- Right foot of a walking robot weighing 3.4 kg, which at times stands on it alone.
- Datum: the floor under the ankle; mm.
- Roll servo: axis front to back, 35 up; middle 54 behind the datum, nose down. Discs of 20 diameter 18.7 ahead of and behind its middle, with four M3 threads on a 14 circle, the rear one with a fifth in its middle.
- Ankle peg: 8 diameter, its middle 2.6 below the roll axis, from 16 to 21 ahead of the datum. It presses down with up to 65 N.
- Ankle block: 42 wide, underside 23.5 up, rocks ±25 degrees.
- Under the foot: a glued rubber sheet, 1 thick.
- The left leg stands 152 away.
- Both ankle axes stall at 2.9 N m.
- Level lab floors; 150 a year.

A stalled ankle can hold the 34 N of weight 85 mm ahead of its axis (2.9 / 34), so a toe much longer than that gains nothing. The plate reaches 90 mm forward and as far back, where it also carries the rear upright. It is 85 mm wide and set 17 mm outward, which widens the stance on two feet.

Three uprights stand on it. Two straddle the servo. The front one has a 13.6 mm bore round the roll axis, so the peg stays 0.2 mm above its floor at any angle and settles there under load. The front disc's screws are driven through the same bore.

Printed in PETG, sole down, the uprights have layers across their bending load. Their feet therefore flare out with a 15 mm radius. The plate is 9 mm thick but mostly infill, which keeps it stiff and light.

The part in CadQuery (millimetres):

```python
"""Right foot."""

import math
import cadquery as cq

HORN_D = 20
HORN_FACE = 18.7
BOLT_CIRCLE = 14
M3_CLEAR = 3.3
M3_HEAD_BORE = 6.1
HORN_GRIP = 3
LEAD_IN = 0.6
LUG_R, LUG_T = 11.5, 5
SEAT_H, SEAT_PLAY, SEAT_ARC = 0.8, 0.2, 100  # the crescent that a horn stops on
ANKLE_Z = 59
ANKLE_ROLL_Z = 35
ANKLE_ROLL_Y = 54
ANKLE_FRONT = 16
PEG_BORE = 13.6
FOOT, FOOT_OUT, FOOT_R, FOOT_EDGE, SOLE_T = (85, 180, 10), 17, 20, 4.5, 1
UPRIGHT_R, UPRIGHT_FLARE, UPRIGHT_GAP = 12, 15, 0.5

HORN_SPOTS = [(0, 0), (BOLT_CIRCLE / 2, 0), (0, BOLT_CIRCLE / 2), (-BOLT_CIRCLE / 2, 0), (0, -BOLT_CIRCLE / 2)]


def foot_plan(bottom, top):
    """The foot's rounded outline, as a block from bottom to top."""
    return (
        cq.Workplane("XY", origin=(-FOOT_OUT, 0, bottom))
        .box(FOOT[0], FOOT[1], top - bottom, centered=(True, True, False))
        .edges("|Z")
        .fillet(FOOT_R)
    )


def upright(face, way):
    """One of the foot's lugs. It is flat at y = face, and flares to both sides and toward way."""
    top, wide, back = FOOT[2], UPRIGHT_R + UPRIGHT_FLARE + 1, face + way * LUG_T
    far = back + way * (UPRIGHT_FLARE + 1)
    front_view = (
        cq.Workplane("XZ", origin=(0, face, 0))
        .moveTo(wide, top - 1)
        .lineTo(wide, top)
        .lineTo(UPRIGHT_R + UPRIGHT_FLARE, top)
        .tangentArcPoint((UPRIGHT_R, top + UPRIGHT_FLARE), relative=False)
        .lineTo(UPRIGHT_R, ANKLE_ROLL_Z)
        .threePointArc((0, ANKLE_ROLL_Z + UPRIGHT_R), (-UPRIGHT_R, ANKLE_ROLL_Z))
        .lineTo(-UPRIGHT_R, top + UPRIGHT_FLARE)
        .tangentArcPoint((-UPRIGHT_R - UPRIGHT_FLARE, top), relative=False)
        .lineTo(-wide, top)
        .lineTo(-wide, top - 1)
        .close()
        .extrude(face - far)
    )
    side_view = (
        cq.Workplane("YZ")
        .moveTo(face, top - 1)
        .lineTo(far, top - 1)
        .lineTo(far, top)
        .lineTo(back + way * UPRIGHT_FLARE, top)
        .tangentArcPoint((back, top + UPRIGHT_FLARE), relative=False)
        .lineTo(back, ANKLE_Z)
        .lineTo(face, ANKLE_Z)
        .close()
        .extrude(wide, both=True)
    )
    return front_view.intersect(side_view)


def roll_plane(y):
    """A workplane across the ankle's roll axis, at that y."""
    return cq.Workplane("XZ", origin=(0, y, ANKLE_ROLL_Z))


def horn_seats(body):
    """In both lugs of the fork: a lead-in, the crescent that the horn stops on, and the counterbored screw holes."""
    inner, outer = HORN_D / 2 + SEAT_PLAY, LUG_R - 0.1
    u, v = math.sin(math.radians(SEAT_ARC / 2)), math.cos(math.radians(SEAT_ARC / 2))
    for side in (1, -1):
        face = ANKLE_ROLL_Y + side * HORN_FACE
        floor = face + side * HORN_GRIP
        ramp = (
            cq.Workplane("YZ", origin=(0, face, ANKLE_ROLL_Z))
            .polyline([(0, inner), (0, UPRIGHT_R + 0.2), (side * LEAD_IN, UPRIGHT_R + 0.2)])
            .close()
            .extrude(HORN_D / 2, both=True)
        )
        crescent = (
            roll_plane(face - side * SEAT_H)
            .moveTo(-inner * u, -inner * v)
            .threePointArc((0, -inner), (inner * u, -inner * v))
            .lineTo(outer * u, -outer * v)
            .threePointArc((0, -outer), (-outer * u, -outer * v))
            .close()
            .extrude(-side * (SEAT_H + 0.5))
        )
        screws = roll_plane(face).pushPoints(HORN_SPOTS).circle(M3_CLEAR / 2).extrude(-side * HORN_GRIP)
        heads = roll_plane(floor).pushPoints(HORN_SPOTS).circle(M3_HEAD_BORE / 2).extrude(-side * 10)
        body = body.cut(ramp).union(crescent).cut(screws).cut(heads)
    return body


def make_right_foot():
    front = -ANKLE_FRONT - UPRIGHT_GAP
    body = foot_plan(SOLE_T, FOOT[2]).faces("<Z").edges().fillet(FOOT_EDGE)
    for face, way in ((front, -1), (ANKLE_ROLL_Y - HORN_FACE, -1), (ANKLE_ROLL_Y + HORN_FACE, 1)):
        body = body.union(upright(face, way).intersect(foot_plan(0, ANKLE_Z)))
    body = (
        body.copyWorkplane(cq.Workplane("ZX", origin=(0, front, ANKLE_ROLL_Z)))
        .pushPoints([(0, 0)])
        .cskHole(PEG_BORE, PEG_BORE + 2 * 0.4, 90)
    )
    return horn_seats(body)  # a straight ball-end driver reaches the idler's screws through the front bore, 2 degrees off their axes


result = make_right_foot()
```
